Four lifts carry a 3D printer's bed. In each, this part joins rail block, gearbox and bed arm. Origin: rail block's centre; x toward the pinion, y up.

- Rail block: 44 x 77.5 mm, M5 threads at x ±16, y ±18.
- Gearbox, opposite side: axis at x 60, y 0; round face 76 mm, spigot 55 x 2.5 mm, four M6 threads on a 65 mm circle at 0°.
- The pinion's shaft enters from the rail side with the gearbox fitted. Its 20 mm neck runs through the plate; its 33 mm teeth stay 13 mm short of it.
- The motor, from y 45 up and x 0 to 60, overhangs the gearbox's face by 1 mm toward the rail.
- Arm, gearbox side: x -10 to 0, 88 mm high, M6 threads at y 0 and ±33. It carries 1.07 kN, 293 mm out.
- Home sensor M8 x 1 at x 34, y -56.
- A stop screw meets the upper edge at x 0, y 44.
- Two lifts are left-handed, two right-handed.
- 160 a year.

The distance of 60 mm between rail and pinion sets how the teeth mesh. The plate is therefore milled from 6061 with its through holes and the gearbox's spigot seat cut in one set-up, then anodised.

- **Thickness:** 15 mm. Counterbores 6.5 mm deep sink the arm screws' heads, which lie under the rail block, and leave 8.5 mm of metal.
- **Arm joint:** 1067 N x 293 mm = 313 N·m. The three screws are 77, 44 and 11 mm from the arm's lower edge, so the top one pulls about 3.0 kN, which an M6 can hold.
- **Pinion hole:** 36 mm. The 20 mm neck clears it by 8 mm all round, so with the block off its rail the shaft can be drawn with the gearbox in place. The 33 mm teeth pass too, so the gearbox can also come off with the shaft in it.
- **Ears:** the sensor sits in an ear outside the plate's 88 mm height. There is one on each edge, so the same plate serves both hands. They are only 10 mm thick, because the upper one lies under the motor, which it clears by 4 mm.

CAD program (CadQuery, mm):

```python
"""Lift plate."""

import cadquery as cq

SIDES = (-1, 1)  # lower edge, upper edge
CORNERS = ((-1, -1), (1, -1), (-1, 1), (1, 1))  # signs of the rail block's four threads
CLEAR = {3: 3.4, 4: 4.5, 5: 5.5, 6: 6.6, 8: 9}
COUNTERBORE = {4: 8, 5: 10, 6: 11}
RAIL_SLOT = 55
RACK_SLOT = 89
BLOCK_HOLES = [(18 * i, 16 * j) for i, j in CORNERS]  # along, across
HOME_D = 8
WORM_SPIGOT, WORM_CIRCLE = 55, 65  # worm box 030
PINION_AT = 60
LIFT_PLATE_X, LIFT_PLATE_H, LIFT_PLATE_T, LIFT_SINK = (-24, 102), 88, 15, 6.5
LIFT_HOME, LIFT_EAR, LIFT_EAR_T, LIFT_PLATE_R, PINION_HOLE, SPIGOT_SEAT = (RACK_SLOT - RAIL_SLOT, 56), 12, 10, 8, 36, 3  # the home sensor: across, and below the pinion
ARM_T = 10
ARM_SCREWS = (-33, 0, 33)


def lift_plate_outline():
    """An ear for the home sensor on each edge, so that one plate serves both hands."""
    (left, right), edge, (x, y) = LIFT_PLATE_X, LIFT_PLATE_H / 2, LIFT_HOME
    half = [(right, edge), (x + 2 * LIFT_EAR, edge), (x + LIFT_EAR, y + LIFT_EAR), (x - LIFT_EAR, y + LIFT_EAR), (x - 2 * LIFT_EAR, edge), (left, edge)]
    return half + [(a, -b) for a, b in half[::-1]]


plate = cq.Workplane("XY").polyline(lift_plate_outline()).close().extrude(LIFT_PLATE_T).edges("|Z").fillet(LIFT_PLATE_R)

# the ears pass under the motor
above_ears = (
    cq.Workplane("XY", origin=(0, 0, LIFT_EAR_T))
    .pushPoints([(sum(LIFT_PLATE_X) / 2, s * LIFT_PLATE_H * 3 / 4) for s in SIDES])
    .rect(LIFT_PLATE_X[1] - LIFT_PLATE_X[0], LIFT_PLATE_H / 2)
    .extrude(LIFT_PLATE_T - LIFT_EAR_T)
)
plate = plate.cut(above_ears)

plate = (
    plate.faces(">Z").workplane(origin=(0, 0, 0))
    .pushPoints([(LIFT_HOME[0], s * LIFT_HOME[1]) for s in SIDES])
    .hole(HOME_D)
    # worm box 030 spigot
    .faces(">Z").workplane(origin=(PINION_AT, 0, 0))
    .circle(WORM_SPIGOT / 2)
    .cutBlind(-SPIGOT_SEAT)
    .faces(">Z").workplane(origin=(PINION_AT, 0, 0))
    .hole(PINION_HOLE)
    .faces(">Z").workplane(origin=(0, 0, 0))
    .pushPoints([(across, along) for along, across in BLOCK_HOLES])
    .cboreHole(CLEAR[5], COUNTERBORE[5], LIFT_SINK)
    # worm box 030: four M6
    .faces("<Z").workplane(origin=(PINION_AT, 0, 0))
    .polarArray(WORM_CIRCLE / 2, 0, 360, 4)
    .cboreHole(CLEAR[6], COUNTERBORE[6], LIFT_SINK)
    .faces("<Z").workplane(origin=(0, 0, 0))
    .pushPoints([(-ARM_T / 2, y) for y in ARM_SCREWS])
    .cboreHole(CLEAR[6], COUNTERBORE[6], LIFT_SINK)
)

result = plate
```
